This fork joins a 40 mm pneumatic cylinder to a machine eye and carries 2,010 N in push and pull, reversing every stroke, in damp air at -20 to +80 °C; 20,000 are needed a year, each under 85 g. From the centre of its mounting face, it must take a cap spigot 35 mm across and 4 mm high, four M6 socket screws with 10 mm heads on a 38 mm square, and, on a cross axis 25 mm up, an eye 27.4 to 27.8 mm wide with 15 mm radius, in an opening of 28 H14. Two pressed bushes, 14.04 mm outside and 10 mm long, sit on that axis below both faces of their supports, and retaining rings on the pin, reaching 7.5 mm radius at the back and 9 mm at the ears, stop against the outer faces, which may be 52 mm apart at most.

Iron would weigh about 185 g, so the body is aluminium A380. At 20,000 a year it is pressure die-cast, with counterbores and screw holes to size.

The base is 9 mm thick, which clears the eye by 1 mm and leaves 4 mm over a 35.1 × 5 mm recess. The lugs have an 11.5 mm crown radius; their root blends end 0.6 mm short of the counterbores. Beside each bore, 1,005 N on about 103 mm² gives 10 MPa.

Cast to size, the opening could have only 0.5° of draft a side, running from 28.04 to 28.49 mm, because 1° would leave H14. Even so, H14 would have only 0.04 mm to spare at the root and 0.03 mm at the crown, and die casting holds about ±0.05 mm at best, so some castings would miss it. The opening is therefore cast 27.5 mm wide at the pin, with that draft, and its cheeks are milled parallel to 28.3 ± 0.2 mm, which takes 0.3 mm a side at the crown and 0.5 mm at the root. The cutter's 1 mm corners leave the root blend, and it stops 0.2 mm above the base so as not to cut into it. At the eye's lowest point the blend then takes 0.04 mm off the width, which leaves at least 28.06 mm. Two pockets under each lug thin its heavy foot against porosity, with a 5 mm rib between them to feed metal upward.

The mounting face is cut first, and the cheeks are milled from it. Both 14 mm seats are then reamed in line from it, with 14.7 mm lead-ins for the bushes. At 11.5 mm thick, each lug hides its bush, so the rings stop on the casting.

CAD program (build123d, mm):

```python
"""Body."""

from math import cos, radians, sin, tan
from build123d import *

BASE_W = 52
BASE_H = 9
SCREW_PITCH = 38
CORNER_R = (BASE_W - SCREW_PITCH) / 2
COUNTERBORE_D = 11  # at its floor, for ISO 4762 M6
SCREW_HOLE_D = 6.6  # under the head
SCREW_SEAT_Z = 5.5
SCREW_SEAT_R = 0.5  # blend round the head
RECESS_D = 35.1  # 35 H11, over the cylinder's spigot
RECESS_DEPTH = 5
DIMPLE_D = 6
DIMPLE_DEPTH = 0.2
CHAMFER = 0.3
AXIS_Z = 25
LUG_R = 11.5
GAP = 28.3  # 28 H14, between milled cheeks
BORE_D = 14  # H7 seat for an ISO 3547 bush
LEAD_IN_D = 14.7
LEAD_IN_ANGLE = 30  # to the axis
ROOT_R = 1
EDGE_R = 0.8
DRAFT = 0.8
CHEEK_DRAFT = 0.5
CORE_DRAFT = 3
STOCK = 0.4  # on machined faces; on the cheeks, at the pin
CUTTER_LIFT = 0.2  # between the cast base and the cutter that mills the cheeks
POCKET_X = 21.5  # two pockets core out the foot of each lug
POCKET_W = 4
POCKET_L = 7
POCKET_DEPTH = 13
RIB_W = 5  # between them; it feeds the lug from the gate
LUG_FACE_X = BASE_W / 2 - (STOCK + AXIS_Z) * tan(radians(DRAFT))  # outer face of a lug, at the pin


def cast_form():
    """The casting: base with facing stock beneath it, lugs with stock on their cheeks, blends, pockets and screw holes."""
    top = AXIS_Z + LUG_R + EDGE_R
    crown_y, crown_z = LUG_R * cos(radians(DRAFT)), AXIS_Z + LUG_R * sin(radians(DRAFT))
    root_y = crown_y + (crown_z - BASE_H) * tan(radians(DRAFT))
    flare = BASE_H * tan(radians(CORE_DRAFT))
    with BuildPart() as form:
        with BuildSketch(Plane.XY.offset(-STOCK)):
            RectangleRounded(BASE_W, BASE_W, CORNER_R)
        extrude(amount=top + STOCK, taper=DRAFT)
        # Outline of base and lugs
        with BuildSketch(Plane.YZ):
            with BuildLine():
                Polyline((-crown_y, crown_z), (-root_y, BASE_H), (root_y, BASE_H), (crown_y, crown_z))
                ThreePointArc((crown_y, crown_z), (0, AXIS_Z + LUG_R), (-crown_y, crown_z))
            make_face()
            Rectangle(2 * BASE_W, 2 * BASE_H)
        extrude(amount=BASE_W, both=True, mode=Mode.INTERSECT)
        # Gap for the eye
        with BuildSketch(Plane.XZ):
            with Locations((0, (BASE_H + top) / 2)):
                mouth = GAP - 2 * STOCK + 2 * (top - AXIS_Z) * tan(radians(CHEEK_DRAFT))
                Trapezoid(mouth, top - BASE_H, 90 - CHEEK_DRAFT, rotation=180)
        extrude(amount=BASE_W, both=True, mode=Mode.SUBTRACT)
        # Blends: inner edges of the lugs, their roots, then the rim all round
        inner = form.edges().filter_by_position(Axis.X, -GAP / 2 - EDGE_R, GAP / 2 + EDGE_R)
        fillet(inner.filter_by_position(Axis.Z, BASE_H + ROOT_R, top), EDGE_R)
        deck = form.faces().filter_by(Plane.XY).sort_by(Axis.Z)[-1]
        fillet(deck.edges().filter_by_position(Axis.Y, -root_y - ROOT_R, root_y + ROOT_R), ROOT_R)
        deck = form.faces().filter_by(Plane.XY).sort_by(Axis.Z)[-1]
        fillet(deck.edges().sort_by(Axis.Y)[0], EDGE_R)
        # Dimple in the middle of the base
        with BuildSketch(Plane.XY.offset(BASE_H)):
            Circle(DIMPLE_D / 2)
        extrude(amount=-DIMPLE_DEPTH, taper=CORE_DRAFT, mode=Mode.SUBTRACT)
        # Pockets under the lugs
        with BuildSketch(Plane.XY.offset(-STOCK)):
            with GridLocations(2 * POCKET_X, RIB_W + POCKET_L, 2, 2):
                SlotOverall(POCKET_L, POCKET_W, rotation=90)
        extrude(amount=POCKET_DEPTH + STOCK, taper=CORE_DRAFT, mode=Mode.SUBTRACT)
        fillet(form.edges(Select.LAST).group_by(Axis.Z)[-1], ROOT_R)
        # Counterbores, cored from above, and screw holes, cored from below
        with Locations((0, 0, SCREW_SEAT_Z)), GridLocations(SCREW_PITCH, SCREW_PITCH, 2, 2):
            Cone(COUNTERBORE_D / 2, COUNTERBORE_D / 2 + flare, BASE_H,
                 align=(Align.CENTER, Align.CENTER, Align.MIN), mode=Mode.SUBTRACT)
            fillet(form.edges(Select.LAST).group_by(Axis.Z)[0], SCREW_SEAT_R)
            Cone(SCREW_HOLE_D / 2 + flare, SCREW_HOLE_D / 2, BASE_H,
                 align=(Align.CENTER, Align.CENTER, Align.MAX), mode=Mode.SUBTRACT)
    return form.part


with BuildPart() as body:
    add(cast_form())
    # Mounting face and centring recess
    split(bisect_by=Plane.XY)
    with Locations(Plane.YX):
        Hole(RECESS_D / 2, RECESS_DEPTH)
        chamfer(body.edges(Select.LAST).sort_by(Axis.Z)[0], CHAMFER)
    # Cheeks, milled parallel; the cutter's corners leave the root blend
    with BuildSketch(Plane.XZ):
        with Locations((0, BASE_H + CUTTER_LIFT)):
            RectangleRounded(GAP, BASE_W, ROOT_R, align=(Align.CENTER, Align.MIN))
    extrude(amount=BASE_W, both=True, mode=Mode.SUBTRACT)
    # Bush seats in line, with a lead-in at each outer mouth
    with Locations((0, 0, AXIS_Z)):
        with Locations(Plane.YZ.offset(LUG_FACE_X), Plane.ZY.offset(LUG_FACE_X)):
            CounterSinkHole(BORE_D / 2, LEAD_IN_D / 2, LUG_FACE_X, 2 * LEAD_IN_ANGLE)

result = body.part
```
